Design the housing that joins a frameless motor to its strain-wave reducer in a rover arm's shoulder and elbow: two a year. Distances run back from the reducer's rear face. The reducer has a 107 mm flange and an 80 mm spigot standing 4 mm proud. On a 96 mm circle it has six M5 screw passages at 60°, and two M5 tapped holes opposite each other, midway between passages. The outer ring of a 12 × 24 × 6 bearing starts at 8 mm and is located there. The stator core, 70 mm across, lies from 23 to 33 mm; its windings are 64 mm across and stand out 5.5 mm at each end. An 86 mm end shield with a 70 mm spigot, 3 mm long, closes the motor at 47 mm. The whole drive slides into a 108 mm bore. Motor torque peaks near 1.3 N m. It works down to −40 °C.

Reducer, bearing and stator must share one axis, so I turn the housing from 6061-T6, with all its seats as plain diameters.

A recess of 80.04 mm, 5 mm deep, takes the reducer's spigot. Behind it a 9 mm web holds the bearing in a 24.02 mm seat, against a 3 mm lip that stops it at 8 mm. The lip holds it only toward the reducer, so the outer ring is bonded into its seat with retaining compound, which keeps it from sliding back. The stator enters from the open end into a 70.04 mm bore and stops on a 2 mm ledge at 23 mm. Beyond the ledge the bore is 66 mm, which clears the windings and leaves 3.5 mm in front of them. The stator is bonded: 1.3 N m at 35 mm radius is only 37 N.

The flange is 107 mm across and 13 mm thick, with eight 5.5 mm holes to match the reducer. The body behind it is 86 mm, like the shield. That leaves an 8 mm wall, enough for four M4 threads that hold the shield.

The model, in CadQuery:

```python
"""Small motor housing. z = 0 is the reducer's front mounting face; its rear face, where this housing starts, is z = -16, and the motor lies toward -z."""

import cadquery as cq

LEAD = 0.5  # lead-in chamfer of bores and spigots
SLIP = 0.04
BEARING_PLAY = 0.02

flange_d = 107
flange_t = 16
spigot_d = 80
mount_r = 48
mount_m = 5
stator_d = 70
stack = 10
case_d = 86
bearing_d, width = 24, 6

CASE_FLANGE = 13
PITCH = {4: 0.7}
TAP_DRILL = {4: 3.3}
CLEARANCE = {5: 5.5}

# Housing face, front bearing, stack's top, housing end
face = -flange_t
bearing = face - 8
top = bearing - width - 9
end = top - stack - 14
outer = bearing_d + BEARING_PLAY

# The half section of the turned piece through (diameter, z)
steps = [
    (spigot_d + SLIP, face),
    (flange_d, face),
    (flange_d, face - CASE_FLANGE),
    (case_d, face - CASE_FLANGE),
    (case_d, end),
    (stator_d + SLIP, end),
    (stator_d + SLIP, top),
    (stator_d - 4, top),
    (stator_d - 4, bearing - width),
    (outer, bearing - width),
    (outer, bearing),
    (outer - 4, bearing),
    (outer - 4, face - 5),
    (spigot_d + SLIP, face - 5),
]
part = (
    cq.Workplane("XZ")
    .polyline([(diameter / 2, z) for diameter, z in steps])
    .close()
    .revolve(360, (0, 0, 0), (0, 1, 0))
)

# Lead-ins: both end faces, the back of the flange, the bearing's bore
part = part.faces(">Z").edges().chamfer(LEAD)
part = part.faces("<Z").edges().chamfer(LEAD)
part = part.edges(cq.selectors.RadiusNthSelector(-1)).edges("<Z").chamfer(LEAD)
part = part.edges(cq.selectors.RadiusNthSelector(1)).edges("<Z").chamfer(LEAD)

# Clearance holes: six screws into the mount, two that hold the housing to the reducer
part = (
    part.copyWorkplane(cq.Workplane("XY", origin=(0, 0, face)))
    .polarArray(mount_r, 0, 360, 6)
    .hole(CLEARANCE[mount_m])
    .copyWorkplane(cq.Workplane("XY", origin=(0, 0, face)))
    .polarArray(mount_r, 90, 360, 2)
    .hole(CLEARANCE[mount_m])
)

# Tapped holes for the cap, two pitches deeper than the screws reach, drilled two pitches deeper again
cap_m, cap_length, cap_grip = 4, 25, 15
cap_r = (stator_d + case_d) / 4
deep = cap_length - cap_grip + 2 * PITCH[cap_m]
part = (
    part.copyWorkplane(cq.Workplane("XY", origin=(0, 0, end)))
    .polarArray(cap_r, 45, 360, 4)
    .circle(cap_m / 2)
    .cutBlind(deep)
    .copyWorkplane(cq.Workplane("XY", origin=(0, 0, end)))
    .polarArray(cap_r, 45, 360, 4)
    .circle(TAP_DRILL[cap_m] / 2)
    .cutBlind(deep + 2 * PITCH[cap_m])
)

result = part
```
